The connector box on the base of a welding robot is a folded channel of 2 mm steel sheet, open toward the base. Both its ends are still open. Design the piece that closes one end.

- Inside, the channel is 132 mm wide and 43 mm deep from its rim to its front wall. The two inner corners at the front have a 2 mm radius.
- The channel's rim presses on a flat rubber gasket all round, and the closed end must carry that sealing line on.
- Nothing may stand out beyond the channel's 236 mm length.
- Sockets and screws are all in the front wall.
- Water jets, weld spatter and dust must stay out.
- There is no working load besides the gasket's pressure.
- 600 a year.

The end has to be tight and flush, and it carries almost nothing. A flat plate set inside the channel does that.

- **Outline:** 132 x 43 mm, the channel's inside. The two front corners have the same 2 mm radius as the fold, so no gap is left there for the weld to fill.
- **Rim edge:** straight, and level with the channel's rim. The gasket therefore meets one continuous line.
- **Thickness:** 2 mm S235, like the channel. Equal sheets take the same heat when they are TIG-welded together, and the plate's outer face lies flush with the channel's end.
- **No holes or flanges:** every connector sits in the front wall, and a folded flange would only add a second joint to seal.

It is laser-cut, which needs no tool and gives an edge close enough to weld without filing. Paint follows after welding, so that it covers the seam.

CAD program (FreeCAD, mm):

```python
"""Box end. y counts from the base's face under the gasket, so the rim edge lies at y = 2 and the front edge at y = 45."""

import FreeCAD as App
import Part
from FreeCAD import Vector

BOX_SIZE = (236, 136, 47)
BOX_SHEET = 2
BOX_RIM = 2

width = BOX_SIZE[1] - 2 * BOX_SHEET
front = BOX_SIZE[2] - BOX_SHEET

piece = Part.makeBox(width, front - BOX_RIM, BOX_SHEET, Vector(-width / 2, BOX_RIM, 0))

# Round the two corners at the front edge
corners = [
    e for e in piece.Edges
    if abs(e.CenterOfMass.y - front) < 1e-6 and abs(e.CenterOfMass.z - BOX_SHEET / 2) < 1e-6
]
result = piece.makeFillet(BOX_SHEET, corners)
Part.show(result)
```
